Inside the nose of a racing drone, a small camera must tilt by hand and stay where it is put. This part holds it under the body's sloping lid. Datum: a point on the centre line of the lid's top; "ahead" is along the lid, "below" square to it.

- Camera: 19 mm wide, 10 g, with M2 threads in both sides on its tilt axis, 28.1 mm ahead and 14.5 mm below.
- Pivot screws: shoulder 3 mm across and 2.5 mm long, seated on the camera; head 5.5 mm across and 1.5 mm high, with an O-ring of 1.5 mm cord under it. The cord should be squeezed by about a quarter.
- Heads must stay within 14 mm of the centre plane.
- The body's ledge has its underside 3.3 mm below. Two M2 screws come down through it 17.5 mm ahead, 14.5 mm either side.
- The lid's two M3 screws, 22.3 mm ahead and 8.8 mm either side, also need threads here.
- Sun and crashes; 300 a year.

The shape is a U: two cheeks 1.7 mm thick, 19 mm apart, joined by a bridge under the camera. Printed in ASA standing on its ears, it needs supports only at the bridge, and 300 a year justify no mould.

The squeeze on the O-rings sets the cheeks. Each has a spot face 0.3 mm deep and 8 mm across, so 1.4 mm of cheek lies inside the 2.5 mm shoulder. That leaves 1.1 mm for a 1.5 mm cord, a squeeze of 27 %, and puts the outer end of the head 13.5 mm from the centre plane. The pivot holes are 3.3 mm, free on the shoulder, so friction comes from the rubber and not from a tight print.

Two ears, 5 mm deep, reach out to the M2 screws, and bosses of 6.6 mm take the lid's M3 screws. All four points have holes for heat-set inserts, because threads cut in the print would strip. With its own two screws the cradle stays in place when the lid comes off.

CAD program (CadQuery, mm):

```python
"""Camera cradle. A U that two ears hold under the ledge of the body (here the pod) and that takes the screws of the lid (here the deck). The origin is the brief's datum; ahead is -y and below is -z."""

import math

import cadquery as cq

SIDES = (-1, 1)
M3_FREE = 3.4
M2_INSERT_D = 3
INSERT_D = 4
INSERT_L = 4
PRINT_PLAY = 0.3
BOSS_H = 5
DECK_Z, DECK_LEAN, DECK_T = 34.5, 30, 1.5
LEDGE_T = 1.8
DECK_SCREW_X = 8.8
DECK_SCREW_V = -22.3
SHELF = DECK_T + LEDGE_T
CAMERA_Y = -31.6
CAMERA_Z = 36
CAMERA_W = 19
CHEEK_T, CHEEK_R, CRADLE_W, CRADLE_DROP, CRADLE_BOSS_D = 1.7, 3.2, 5, 26, 6.6  # the cradle that the camera tilts in
EAR_X, EAR_V, EAR_D = 14.5, -17.5, 6  # its own two screws, under the deck
SHOULDER_D = 3
CORD_SEAT_D, CORD_SEAT = 8, 0.3  # the ring lies in a spot face, which keeps it and the screw's head off the pod's wall
DECK = cq.Plane(
    origin=(0, 0, DECK_Z),
    xDir=(1, 0, 0),
    normal=(0, math.sin(math.radians(DECK_LEAN)), math.cos(math.radians(DECK_LEAN))),
)
DECK_HOLES = [(side * DECK_SCREW_X, DECK_SCREW_V) for side in SIDES]
EAR_HOLES = [(side * EAR_X, EAR_V) for side in SIDES]
PIVOT = DECK.toLocalCoords(cq.Vector(0, CAMERA_Y, CAMERA_Z))

inner, outer = CAMERA_W / 2, CAMERA_W / 2 + CHEEK_T
front, rear, nose = DECK_SCREW_V - CRADLE_W / 2, DECK_SCREW_V + CRADLE_W / 2, PIVOT.y - CHEEK_R
cradle = (
    cq.Workplane("YZ", origin=(-outer, 0, 0))
    .polyline([
        (rear, -SHELF),
        (front, -SHELF),
        (nose, PIVOT.z + 1.5),
        (nose, PIVOT.z - 1.5),
        (PIVOT.y, -CRADLE_DROP),
        (PIVOT.y + CRADLE_W, -CRADLE_DROP),
        (rear, -SHELF - BOSS_H),
    ])
    .close()
    .extrude(2 * outer)
    .edges("|X")
    .edges(cq.selectors.BoxSelector((-outer, nose - 1, -CRADLE_DROP + 1), (outer, rear + 1, -SHELF - 1)))
    .fillet(3)
)

shelf = cq.Workplane("XY", origin=(0, 0, -SHELF))
for boss, ear in zip(DECK_HOLES, EAR_HOLES):
    dx, dy = ear[0] - boss[0], ear[1] - boss[1]
    cradle = cradle.union(
        shelf.center((boss[0] + ear[0]) / 2, (boss[1] + ear[1]) / 2)
        .slot2D(math.hypot(dx, dy) + EAR_D, EAR_D, math.degrees(math.atan2(dy, dx)))
        .extrude(-BOSS_H)
    )

gap_h = CRADLE_DROP - CHEEK_T
gap = (
    cq.Workplane("XZ")
    .center(0, -gap_h / 2)
    .rect(2 * inner, gap_h)
    .extrude(60)
    .edges("|Y and <Z")
    .fillet(1)
)
cradle = (
    cradle.cut(gap)
    .union(shelf.pushPoints(DECK_HOLES).circle(CRADLE_BOSS_D / 2).extrude(-BOSS_H))
    .cut(shelf.pushPoints(DECK_HOLES).circle(INSERT_D / 2).extrude(-INSERT_L))
    .cut(shelf.pushPoints(DECK_HOLES).circle(M3_FREE / 2).extrude(-BOSS_H - 0.5))
    .cut(shelf.pushPoints(EAR_HOLES).circle(M2_INSERT_D / 2).extrude(-BOSS_H))
)

cradle = cradle.cut(
    cq.Workplane("YZ", origin=(-outer - 1, PIVOT.y, PIVOT.z))
    .circle((SHOULDER_D + PRINT_PLAY) / 2)
    .extrude(2 * outer + 2)
)
for side in SIDES:
    cradle = cradle.cut(
        cq.Workplane("YZ", origin=(side * outer - CORD_SEAT, PIVOT.y, PIVOT.z))
        .circle(CORD_SEAT_D / 2)
        .extrude(2 * CORD_SEAT)
    )

result = cradle
```
